- Base of a tilting work cradle, bolted to a moving carriage.
- Datum: on its top face, under the cradle's rotate axis; x outward.
- Carriage below: M5 threads at x -112.5 and 27.5, y ±55. A fixed cover runs 6 mm below the carriage's mounting plane.
- Inner upright, on top: 12 by 60 mm at x -130, M5 at y ±22, 4 mm pins at y ±12.
- Outer upright: stands against a face at x 52, M5 at y 0 and ±22, pins at y ±11, all 5 mm below the top.
- Cable bracket, on top: M4 at x -180 and -169, y 70 on one hand, -70 on the other.
- A cable chain runs beyond x -228.
- Users bolt on their own fixtures with M5 screws.
- Load: 7 kg, and 500 N down at x 0 if a drive stalls.
- 240 a year, one design for both hands.

Strength hardly matters here. In a stall the outer upright takes about 350 N, 30 mm beyond the carriage screws, which bends a 10 mm plate with about 4 MPa. The thickness comes from the joints. An M5 thread in the outer edge needs 2.5 mm of metal above and below it, and a sunk M5 head leaves 5 mm to clamp.

I mill it from 6061 plate, 253 by 160 mm. The inner upright is screwed from below with sunk heads, so nothing hangs down towards the cover. The outer upright bolts to the end face and can come off sideways to free the cradle. Pressed pins at both uprights set the tilt axis, and the screws only clamp.

Bracket holes on both sides let one plate serve either hand. Sixteen M5 holes between the joints take the user's fixtures. The eight at x -70 and -30 lie over the cover, and with threads right through, a screw that reaches more than 16 mm below the top face would run into it. So the holes are drilled 4.2 mm right through but threaded only 7.5 mm deep, which is 1.5 diameters: a longer screw jams inside the plate, and its head stands off the fixture. The 2.5 mm below the thread takes a tap's lead of up to three threads. All sixteen are alike, so the user has one depth to remember. The corners have a 6 mm radius and the plate is tumbled, because hands work round it. Two set-ups do the faces, then it is stood up for the edge holes.

The model, in build123d:

```python
"""Table. The origin is where the tilt and rotate axes cross, 166 above the datum on the top face."""

from typing import NamedTuple
from build123d import *

RIGHT = (1, 0, 0)
LEFT = (-1, 0, 0)
BACK = (0, 1, 0)
UP = (0, 0, 1)
DOWN = (0, 0, -1)
BOTH = (1, -1)
CUT = Mode.SUBTRACT
STANDING = (Align.CENTER, Align.CENTER, Align.MIN)
PITCH = {3: 0.5, 4: 0.7, 5: 0.8, 6: 1.0, 8: 1.25, 12: 1.75}
CLEARANCE = {3: 3.4, 4: 4.5, 5: 5.5, 6: 6.6}
COUNTERBORE = {3: 6.5, 4: 8, 5: 9.5, 6: 11}
DOWEL_GRIP = 0.01
REAM_STOCK = 0.2


def aim(point, way):
    """A place at the point with its z axis along the way."""
    return Plane(origin=point, x_dir=BACK if abs(way[0]) == 1 else RIGHT, z_dir=way).location


class Bolts(NamedTuple):
    """A pattern of screws. Each seat lies on the joint face with z toward the head; grip is what the screw clamps."""
    kind: str
    d: int
    length: int
    grip: float
    seats: list

    def at(self, *frames):
        return self._replace(seats=[frame * seat for frame in frames for seat in self.seats])


def bolts(kind, d, length, grip, way, points):
    return Bolts(kind, d, length, grip, [aim(point, way) for point in points])


def dowels(way, points, d=4, length=12, pressed=6):
    """A pattern of pins; the way leads from the joint face into the piece that they are pressed in."""
    return bolts("Dowel", d, length, pressed, way, points)


def corners(x, y, z=0):
    return [(i * x / 2, j * y / 2, z) for i in BOTH for j in BOTH]


BASE_H = 150
WEB_T = 7
MODULE_X = 267.5
MODULES = {s: Pos(s * MODULE_X, 0, BASE_H + WEB_T) for s in BOTH}
TABLE_Y = 160
Y_CARRIAGE_TOP = 33
TABLE_BOLTS = bolts("Cap", 5, 16, 5, UP, corners(140, 110, Y_CARRIAGE_TOP))
NEST_X = 310
TILT_Z = 366
CRADLES = {s: Pos(s * NEST_X, TABLE_Y, TILT_Z) * Rot(0, 0, 90 - 90 * s) for s in BOTH}
TABLE_X, TABLE_D, TABLE_Z, TABLE_GRID = (-201, 52), 160, (-176, -166), [(x, s * y) for x in (-170, -145, -70, -30) for y in (28, 52) for s in BOTH]
GRID_THREAD = 7.5  # a longer screw jams inside the plate, clear of the cover 6 below it
INNER_UPRIGHT_X = (-136, -124)
INNER_UPRIGHT_BOLTS = bolts("Cap", 5, 16, 5, DOWN, [(sum(INNER_UPRIGHT_X) / 2, s * 22, TABLE_Z[1]) for s in BOTH])
INNER_UPRIGHT_DOWELS = dowels(DOWN, [(sum(INNER_UPRIGHT_X) / 2, s * 12, TABLE_Z[1]) for s in BOTH])
OUTER_UPRIGHT_BOLTS = bolts("Cap", 5, 16, 5, RIGHT, [(TABLE_X[1], y, sum(TABLE_Z) / 2) for y in (-22, 0, 22)])
OUTER_UPRIGHT_DOWELS = dowels(LEFT, [(TABLE_X[1], s * 11, sum(TABLE_Z) / 2) for s in BOTH])
Y_CHAIN_ENDS = (568, 230)
CHAIN_POST_Y = Y_CHAIN_ENDS[1] - TABLE_Y
CHAIN_POST_T = 4
CHAIN_POST_BOLTS = bolts("Button", 4, 10, CHAIN_POST_T, UP, [(x, 0, TABLE_Z[1]) for x in (-180, -169)])


def outline(*points):
    """A closed sketch; a third number rounds that corner."""
    with BuildSketch() as sketch:
        Polygon(*[point[:2] for point in points], align=None)
        for x, y, radius in (point for point in points if len(point) == 3):
            fillet(sketch.vertices().sort_by_distance((x, y, 0))[0], radius)
    return sketch.sketch


def panel(u0, u1, v0, v1, radius=0):
    return outline(*[(u, v, radius) if radius else (u, v) for u, v in ((u0, v0), (u1, v0), (u1, v1), (u0, v1))])


def along_z(sketch, a, b, mode=Mode.ADD, at=Pos()):
    extrude(Plane(at).offset(a) * sketch, b - a, dir=Plane(at).z_dir, mode=mode)


def boss(d, z0, z1, *places, mode=Mode.ADD):
    with Locations(*[place * Pos(0, 0, z0) for place in places or [Pos()]]):
        Cylinder(d / 2, z1 - z0, align=STANDING, mode=mode)


def bore(d, z0, z1, *places):
    boss(d, z0, z1, *places, mode=CUT)


def clearance_holes(pattern, sunk=0):
    bore(CLEARANCE[pattern.d], 0, pattern.grip, *pattern.seats)
    if sunk:
        bore(COUNTERBORE[pattern.d], pattern.grip, pattern.grip + sunk, *pattern.seats)


def reamed_holes(pattern, d, reach, through, places):
    """Through a wall of the given thickness, or blind with room under the pin."""
    bore(d, -(through or reach + 1), 0, *places)
    if not through:
        bore(pattern.d - REAM_STOCK, -reach - 1.6, 0, *places)


def press_holes(pattern, through=0):
    reamed_holes(pattern, pattern.d - DOWEL_GRIP, pattern.grip, through, [place * Rot(180, 0, 0) for place in pattern.seats])


def tapped_holes(pattern, through=0):
    """Threads through a wall of the given thickness, or blind with the tap drill running on below them."""
    pitch = PITCH[pattern.d]
    depth = through or pattern.length - pattern.grip + 2 * pitch
    bore(pattern.d, -depth, 0, *pattern.seats)
    if not through:
        bore(pattern.d - pitch, -depth - 3 * pitch, 0, *pattern.seats)


with BuildPart() as table:
    along_z(panel(*TABLE_X, -TABLE_D / 2, TABLE_D / 2, 6), *TABLE_Z)
    grid = [Pos(x, y, 0) for x, y in TABLE_GRID]
    bore(5, TABLE_Z[1] - GRID_THREAD, TABLE_Z[1], *grid)  # M5 fixture holes
    bore(5 - PITCH[5], *TABLE_Z, *grid)  # their tap drill goes right through
    clearance_holes(TABLE_BOLTS.at(CRADLES[1].inverse() * MODULES[1] * Pos(0, TABLE_Y, 0)), sunk=5)
    clearance_holes(INNER_UPRIGHT_BOLTS, sunk=5)
    tapped_holes(OUTER_UPRIGHT_BOLTS)
    press_holes(INNER_UPRIGHT_DOWELS, TABLE_Z[1] - TABLE_Z[0])
    press_holes(OUTER_UPRIGHT_DOWELS)
    tapped_holes(CHAIN_POST_BOLTS.at(*[Pos(0, s * CHAIN_POST_Y, 0) for s in BOTH]), TABLE_Z[1] - TABLE_Z[0])

result = table.part
```
